The seam sensor of a welding robot looks out through a glass of 59.6 x 25.6 mm, which stands 0.2 mm proud of the housing on its uncompressed gasket and has to be held there and sheltered from spatter by one part, 60 times a year. From the glass's centre, with the long way pointing from the torch outward, the housing has M3 threads at 20 mm along and 38 mm across, each way, and its front is 84 mm wide and reaches 33 mm toward the torch and 35 mm away from it. A camera looks out 17.5 mm toward the torch and a laser 20.5 mm away from it, leaning 12° and 17° toward the torch.

The shield is also the glass's clamp. I cut it from 1.5 mm stainless 304, which stands hot spatter without paint. The flat face has an opening of 54 x 18 mm, so it overlaps the glass by 2.8 mm at the ends and 3.8 mm at the sides. Four M3 screws pull it down by 0.2 mm and squeeze the gasket.

Two lips are bent up, one on each end. The one toward the torch stands 23 mm over the housing, the other 17 mm, because most spatter comes from the torch. The camera's axis leans toward the longer lip and still passes it by about 9 mm. Both lips run square out of their bends for 2 mm, then taper toward their tips, and have 3 mm corners. The shield comes off with four screws, so the glass is quickly changed. A hand grips it then, and the laser leaves its outer edges sharp enough to cut, so they are broken by 0.3 mm all round, on both faces. The square foot of each lip lets that break run on from the bend without a kink at its end.

The part in OpenSCAD (millimetres):

```openscad
// Spatter shield. z = 0 lies on the housing's front, y points toward the torch, and the glass's centre is at y = -11.

$fn = 96;

EDGE_BREAK = 0.3;  // of cut edges that a hand meets
CLEAR = 3.4;  // for M3 screws

SENSOR_TOP = 46;
WINDOW_Z = 11;

t = 1.5;
bend = 1;  // inner radius of the bends, in thicknesses
width = 84;
front = 20;  // y where the bend on the torch's side starts
hinge = t * (1 + bend);  // height of the bends' axes, and their outer radius
lap = 1;  // of the bent channel and the lips
eps = 0.01;

// Section (y, z) of the space above a surface that lies at depth in the sheet
module trough(depth, top = hinge + lap) {
    r = hinge - depth;
    step = 360 / $fn;
    polygon(concat(
        [for (a = [180 : step : 270]) [-SENSOR_TOP + r * cos(a), hinge + r * sin(a)]],
        [for (a = [270 : step : 360]) [front + r * cos(a), hinge + r * sin(a)]],
        [[front + r, top], [-SENSOR_TOP - r, top]]
    ));
}

// The base with both bends and the roots of the lips
module channel() {
    above = hinge + lap + eps;
    rotate([90, 0, 90])
        difference() {
            hull() {
                linear_extrude(width, center = true) trough(EDGE_BREAK);
                linear_extrude(width - 2 * EDGE_BREAK, center = true) trough(0);
            }
            linear_extrude(width + 2 * eps, center = true) trough(t, above);
            // broken inner edges at both ends
            for (side = [0, 1])
                mirror([0, 0, side])
                    hull() {
                        translate([0, 0, width / 2 - EDGE_BREAK])
                            linear_extrude(eps) trough(t, above);
                        translate([0, 0, width / 2])
                            linear_extrude(eps) trough(t - EDGE_BREAK, above);
                    }
        }
}

// A lip's outline from the end of its bend: square for 2 mm, then tapered by taper on each side
module lip_outline(height, taper, inset = 0, r = 3) {
    slope = taper / (height - 2);
    below = 12;
    foot = width / 2 + slope * below;
    tip = width / 2 - taper;
    intersection() {
        offset(r = r - inset)
            offset(delta = -r)
                polygon([[-foot, 2 - below], [foot, 2 - below], [tip, height], [-tip, height]]);
        translate([-width / 2 + inset, 0])
            square([width - 2 * inset, height + 1]);
    }
}

module lip(height, taper) {
    rotate([90, 0, 0])
        hull() {
            linear_extrude(t) lip_outline(height, taper, EDGE_BREAK);
            translate([0, 0, EDGE_BREAK])
                linear_extrude(t - 2 * EDGE_BREAK) lip_outline(height, taper);
        }
}

module window() {
    translate([0, -WINDOW_Z])
        offset(r = 3)
            square([18 - 6, 54 - 6], center = true);
}

difference() {
    union() {
        channel();
        // the lips run square out of their bends, for the edge break
        translate([0, -SENSOR_TOP - hinge + t, hinge]) lip(14, 8);
        translate([0, front + hinge, hinge]) lip(20, 12);  // the longer lip is on the torch's side
    }
    for (x = [-38, 38], y = [-20, 20])
        translate([x, y - WINDOW_Z, -eps])
            cylinder(d = CLEAR, h = t + 2 * eps);
    translate([0, 0, -eps])
        linear_extrude(t + 2 * eps) window();
}
```
